- Last gear of a robot's forearm roll drive: it turns a hollow arm tube that cables pass through.
- Datum: the tube's rear end face; x runs forward along the tube.
- Tube end: 120.06 mm outside, 72 mm inside, twelve M10 threads on a 98 mm circle.
- Driving pinion: 13 teeth, module 2.5, shifted +0.3, from x −65 to −13, centre distance 162.5 mm. Reduction 9:1.
- Rear taper bearing's shim, 120.5 × 134 mm: it's pressed forward by this part at x 18.
- Shaft seal for 80 mm: lip at x −86.
- Plastic cable liner, 68 mm outside: held from x −81 forward.
- Torque 1,380 Nm rated, 3,300 Nm peak, at up to 170°/s.
- Oil outside, dry cables inside.
- 1,000 a year.

A 9:1 ratio on 13 teeth makes 117 teeth. A −0.3 shift matches the pinion's and keeps the 162.5 mm centres. At peak the teeth carry 3,300 / 0.146 = 22.6 kN, so they are 50 mm wide, in case-hardened 16MnCr5.

The piece is 296 mm across its teeth but only 80 at the neck. A forged blank saves turning most of that away.

The front hub is bored 120.09 mm to centre on the tube, and its end presses the shim. Twelve M10 at about 50 kN hold 12 × 50 × 0.15 × 0.049 = 4.4 kNm by friction, above the peak. An O-ring groove inside their circle keeps oil that creeps along the screws out of the cable way.

The neck is ground for the seal and has a lead-in for its lip. The liner is pressed into a 67.8 mm bore, behind which the 58 mm mouth is rounded for the cables.

The model, in FreeCAD:

```python
"""Tube wheel. Here z runs forward along the tube, and the tube's rear end face, the brief's x = 0, is at z = -180."""

import math
import FreeCAD as App
import Part
from FreeCAD import Vector

O, Z = Vector(0, 0, 0), Vector(0, 0, 1)
CLEARANCE = {3: 3.4, 4: 4.5, 5: 5.5, 6: 6.6, 8: 9, 10: 11, 12: 13.5, 16: 17.5}
GROOVE_WIDTH = 2.5
GROOVE_DEPTH = 1.6


def every(count, start=0.0):
    return tuple(start + 360 * k / count for k in range(count))


REAR_BEARING = (120, 165, 29)
REAR_BEARING_X = -160
SHIM_T = 2  # chosen 0.05 thicker than the gap that is measured, which preloads the two taper bearings
TUBE_REAR = -180
WHEEL_CIRCLE = 98
WHEEL_CORD_R = 39.5  # an O-ring inside the circle of the tube wheel's screws keeps the oil out of the tube


class Gear:
    def __init__(self, module, teeth, shift, width, backlash=0.08):
        self.module = module
        self.teeth = teeth
        self.shift = shift
        self.width = width
        self.backlash = backlash
        self.r = module * teeth / 2
        self.tip = self.r + module * (1 + shift)


TUBE_WHEEL = Gear(2.5, 117, -0.3, 50, 0.15)
LAST_STAGE_X = -244


def polar(r, angle):
    return r * math.cos(math.radians(angle)), r * math.sin(math.radians(angle))


def turned(profile):
    """A body of revolution about Z from corners (radius, z)."""
    # the profile stands on -x, where the wheel has a tooth gap, so that the seam splits no tooth
    points = [Vector(-r, 0, z) for r, z in profile]
    return Part.Face(Part.makePolygon(points + points[:1])).revolve(O, Z, 360)


LINER_SEAT = 67.8


def tooth_gap(gear):
    """One side of the gap that a 20 degree hob leaves, as (radius, angle from the gap's middle), from root to tip."""
    m, slope = gear.module, math.tan(math.radians(20))
    root, datum = gear.tip - 2.25 * m, gear.r + gear.shift * m
    rack = [(h, math.pi * m / 4 + gear.backlash / 2 + (h - datum) * slope) for h in (root + 3 * m * k / 600 for k in range(601))]
    points = []
    for r in (root + (gear.tip - root) * (k / 9) ** 1.6 for k in range(10)):
        reach = [s * math.acos(h / r) - (s * math.sqrt(r * r - h * h) - w) / gear.r for h, w in rack if h <= r for s in (1, -1)]
        points.append((r, math.degrees(max(reach))))
    return points


def tooth_gaps(gear, z):
    """What the hob takes away; a tooth stands on +x."""
    over = 1
    flank = tooth_gap(gear)
    left, right = ([Vector(*polar(r, s * a), z - over) for r, a in flank] for s in (1, -1))
    edges = []
    for points in (left, right):
        curve = Part.BSplineCurve()
        curve.interpolate(points)
        edges.append(curve.toShape())
    outer = [left[-1],
             Vector(gear.tip + 1, left[-1].y, z - over),
             Vector(gear.tip + 1, right[-1].y, z - over),
             right[-1]]
    lines = [Part.LineSegment(a, b).toShape() for a, b in zip(outer, outer[1:])]
    root = Part.LineSegment(right[0], left[0]).toShape()
    gap = Part.Face(Part.Wire([edges[0], *lines, edges[1], root]))
    cutter = gap.extrude(Z * (gear.width + 2 * over))
    return [cutter.rotated(O, Z, a) for a in every(gear.teeth, 180 / gear.teeth)]


WHEEL_END = LAST_STAGE_X - 33
LINER_START = WHEEL_END + 16
WHEEL_FRONT = REAR_BEARING_X - SHIM_T
EDGE = 0.5

gear = TUBE_WHEEL
z = LAST_STAGE_X
rim_front = z + gear.width
bore_r = (REAR_BEARING[0] + 0.09) / 2

# Corners (radius, z) of the outside and of the inside, both with z rising
outside = [(37.7, WHEEL_END), (40, WHEEL_END + 7),  # the rear seal's lead-in
           (40, z),
           (gear.tip - EDGE, z), (gear.tip, z + EDGE),
           (gear.tip, rim_front - EDGE), (gear.tip - EDGE, rim_front),
           (67, rim_front), (67, WHEEL_FRONT - EDGE), (67 - EDGE, WHEEL_FRONT)]
inside = [(36, WHEEL_END), (32, WHEEL_END + 2), (30, WHEEL_END + 5), (29, WHEEL_END + 9),
          (29, LINER_START), (LINER_SEAT / 2, LINER_START),
          (LINER_SEAT / 2, TUBE_REAR - EDGE), (LINER_SEAT / 2 + EDGE, TUBE_REAR),
          (bore_r, TUBE_REAR), (bore_r, WHEEL_FRONT - EDGE), (bore_r + EDGE, WHEEL_FRONT)]
part = turned(outside + inside[::-1])

# screws
screw_end = LAST_STAGE_X - 1
screws = [Part.makeCylinder(CLEARANCE[10] / 2, TUBE_REAR + 1 - screw_end, Vector(*polar(WHEEL_CIRCLE / 2, a), screw_end))
          for a in every(12, 15)]
part = part.cut(screws)

# seal groove
floor = Vector(0, 0, TUBE_REAR - GROOVE_DEPTH)
groove = Part.makeCylinder(WHEEL_CORD_R + GROOVE_WIDTH / 2, GROOVE_DEPTH + 1, floor).cut(
    Part.makeCylinder(WHEEL_CORD_R - GROOVE_WIDTH / 2, GROOVE_DEPTH + 1, floor))
part = part.cut(groove)

part = part.cut(tooth_gaps(gear, z))

result = part
Part.show(result)
```
